- Carries 24 permanent magnets of a linear motor and closes their magnetic circuit underneath.
- Datum: middle of the plate, on the bed it lies on; x along the track.
- Magnets: 36 × 9.5 × 3, 12 mm apart, alternating, bonded on top; about 0.8 T at their faces.
- Bed: flat, 60.2 wide between shoulders, with M4 threads at x 0 and ±96, y ±25.
- Two Ø4 dowels at x −72 and 66, y 25, stand up from the plate to locate a magnet spacer, and reach down into Ø4.1 holes in the bed.
- The next plates begin at x ±144.
- The motor's core pulls up with about 900 N and runs 0.8 mm above the magnets' thin cover. Thickness 8 mm at most, alike on all plates.
- Dry indoor air. Yearly need: 1,800.

The plate has to conduct flux, so it is mild steel. Half of each magnet's flux turns sideways through it: 0.8 T × 4.75/6 = 0.63 T in a 6 mm plate, far from saturation. Six millimetres also gives the dowels a good length of press fit.

It is sawn from bright bar 60 wide, which drops between the bed's shoulders with 0.1 a side. The length is milled to 287.8, so neighbours never touch and their errors don't add up along the track. Both faces are ground, because thickness goes straight into a gap of under 1 mm. Nickel plating keeps rust off.

Six plain holes of Ø4.5 take the M4 screws. The two dowel holes are 0.03 under size for a press fit. Both lie on one edge, so a plate turned end for end finds no holes in the bed. That matters, since a reversed plate would have its poles the wrong way round.

CAD program (CadQuery, mm):

```python
"""Long track plate."""

import cadquery as cq

CLEARANCE = {3: 3.4, 4: 4.5, 5: 5.5}
LEAD_IN = 0.3
DOWEL_D = 4
DOWEL_PRESS = 0.03
POLE = 12
TRACK_LONG = 24 * POLE
TRACK_W, TRACK_T, TRACK_SCREW_Y, TRACK_SCREW_PITCH = 60, 6, 25, 96
TRACK_SEAM = 0.2
TRACK_PIN_X = (-72, 66)
SIDES = (-1, 1)


def track_holes(length):
    return [((k + 0.5) * TRACK_SCREW_PITCH - length / 2, side * TRACK_SCREW_Y) for k in range(length // TRACK_SCREW_PITCH) for side in SIDES]


length = TRACK_LONG
pin_d = DOWEL_D - DOWEL_PRESS

result = (
    cq.Workplane("XY")
    .box(length - TRACK_SEAM, TRACK_W, TRACK_T, centered=(True, True, False))
    .faces(">Z")
    .workplane(origin=(0, 0, TRACK_T))
    .pushPoints(track_holes(length))
    .hole(CLEARANCE[4])
    .faces(">Z")
    .workplane(origin=(0, 0, TRACK_T))
    .pushPoints([(x, TRACK_SCREW_Y) for x in TRACK_PIN_X])
    .cskHole(pin_d, pin_d + 2 * LEAD_IN, 90)
)
```
